On the side of a robot's cast lower arm, a stud holds the upper eye of a gas spring. The arm offers a faced boss with a 60 mm bore, 68 mm deep. The eye's spherical bearing has a 35 mm bore and a 25 mm wide ball, whose middle must stand 45 mm out from the boss face; an end washer with an 11 mm hole is to hold the ball. The spring pulls across the stud with up to 68 kN, from one side only, each time the arm leans forward. A hundred a year are needed, and the stud stays in the arm for life.

This is a cantilever, so the two bending sections decide. At the boss face, 68 kN × 45 mm on a solid 60 mm bar gives 144 MPa. At the root of the 35 mm journal, 68 kN × 12.5 mm gives about 200 MPa. I turn it from 42CrMo4 and harden and temper it right through, for strength and toughness under a pull that comes and goes. The thick part is 60.05 mm across and is shrunk 68 mm into the boss, so no screw carries the pull. It stands 32.5 mm out and forms the shoulder for the ball. The journal is 24.5 mm long, half a millimetre less than the ball, so the washer and an M10 screw clamp the ball and not the stud's end. A polished radius of 0.6 mm eases the journal's root. It can't be larger, as the corner of the ball's bore may be as small as 0.6 mm: on a 1 mm radius the ball would ride, and stand some 0.2 mm off its shoulder. The notch raises the root's 200 MPa about 2.7 times, to 540 MPa. As the pull comes and goes, that is 270 ± 270 MPa, which the steel, tempered to at least 900 MPa, bears with little to spare.

CAD program (build123d, mm):

```python
"""Balancer stud. z = 0 is the shoulder for the ball, and z points out of the arm; the boss face is at z = -32.5.

STUD_N and BALANCER_N are the distances of the boss face and of the ball's middle from the arm's middle plane.
"""

from collections import namedtuple
from build123d import *

UP = (0, 0, 1)
CUT = Mode.SUBTRACT
Holes = namedtuple("Holes", "spots out d depth kind through", defaults=("drill", False))
Turned = namedtuple("Turned", "outside inside", defaults=((),))


def steps(z, *rows):
    """Corners of a stepped shaft or bore from z on; a row is (diameter, the z at which it ends)."""
    starts = [z, *(end for _, end in rows)]
    return [corner for (d, end), start in zip(rows, starts) for corner in ((d, start), (d, end))]


EDGE = 0.6
FIT = 0.03
PRESS = 0.05
DRILL_D = 26  # bores to this size are drilled
SINK_D = 22.4  # ISO 10642 M10
BALANCER_N = 215
TOP_BALL = (35, 25, 47)
STUD_N = 170
STUD_SEAT = (60, 68)
STUD_COLLAR = BALANCER_N - TOP_BALL[1] / 2 - STUD_N
STUD_END = TOP_BALL[1] - 0.5
STUD_ROOT = 0.6  # radius at the journal's root, polished; the corner of the ball's bore may be as small
BALANCER_STUD = Turned([*steps(-STUD_COLLAR - STUD_SEAT[1], (STUD_SEAT[0] + PRESS, 0)), (TOP_BALL[0] - FIT, 0, STUD_ROOT), (TOP_BALL[0] - FIT, STUD_END)])
STUD_TAP = Holes([Vector(0, 0, STUD_END)], UP, 10, 19, "tap")


def outline(corners):
    """A sketch through corners (x, y) or (x, y, radius)."""
    points = [tuple(c)[:2] for c in corners]
    if sum(a[0] * b[1] - a[1] * b[0] for a, b in zip(points, points[1:] + points[:1])) < 0:
        points.reverse()
    with BuildSketch() as sketch:
        Polygon(*points, align=None)
        for x, y, radius in (c for c in corners if len(c) > 2):
            fillet(sketch.vertices().sort_by_distance((x, y, 0))[0], radius)
    return sketch.sketch


def drill(*patterns):
    mouths = [(holes, Plane(p, z_dir=holes.out)) for holes in patterns for p in holes.spots]
    if mouths:
        add([Solid.make_cylinder(holes.d / 2, holes.depth + 1, mouth.offset(-holes.depth)) for holes, mouth in mouths], mode=CUT)
    if sunk := [mouth.location for holes, mouth in mouths if holes.kind == "sink"]:
        with Locations(*sunk):
            Cone(0, SINK_D / 2, SINK_D / 2, align=(Align.CENTER, Align.CENTER, Align.MAX), mode=CUT)


def half_section(shape):
    """The outside and inside corners (radius, z) of a turned piece, with a lead-in chamfer on each sharp edge."""
    sides = []
    for corners, way in ((shape.outside, 1), (shape.inside, -1)):
        points = [Vector(c[0] / 2, c[1]) for c in corners]
        drilled = way < 0 and all(c[0] <= DRILL_D for c in corners)
        if points:
            blind = way < 0 and corners[-1][1] < shape.outside[-1][1]
            points = [points[0] - Vector(2 * way, 0), *points, points[-1] - Vector(2 if blind else 2 * way, 0)]
        side = []
        for corner, before, at, after in zip(corners, points, points[1:], points[2:]):
            if len(corner) == 2 and not drilled and way * (at - before).cross(after - at).Z > 0 and min((at - before).length, (after - at).length) > 2.5 * EDGE:
                side += [tuple(at + (p - at).normalized() * EDGE)[:2] for p in (before, after)]
            else:
                side.append((at.X, at.Y, *corner[2:]))
        sides.append(side)
    return sides


def turned(shape, *holes):
    outside, inside = half_section(shape)
    top, bottom = outside[-1][1], outside[0][1]
    middle = [(0, top), (0, bottom)] if not inside else [(0, top), (0, inside[-1][1])] if inside[-1][1] < top else []
    with BuildPart() as piece:
        revolve(Plane.XZ * outline([*outside, *middle, *reversed(inside)]), Axis.Z)
        drill(*holes)
    return piece.part


result = turned(BALANCER_STUD, STUD_TAP)
```
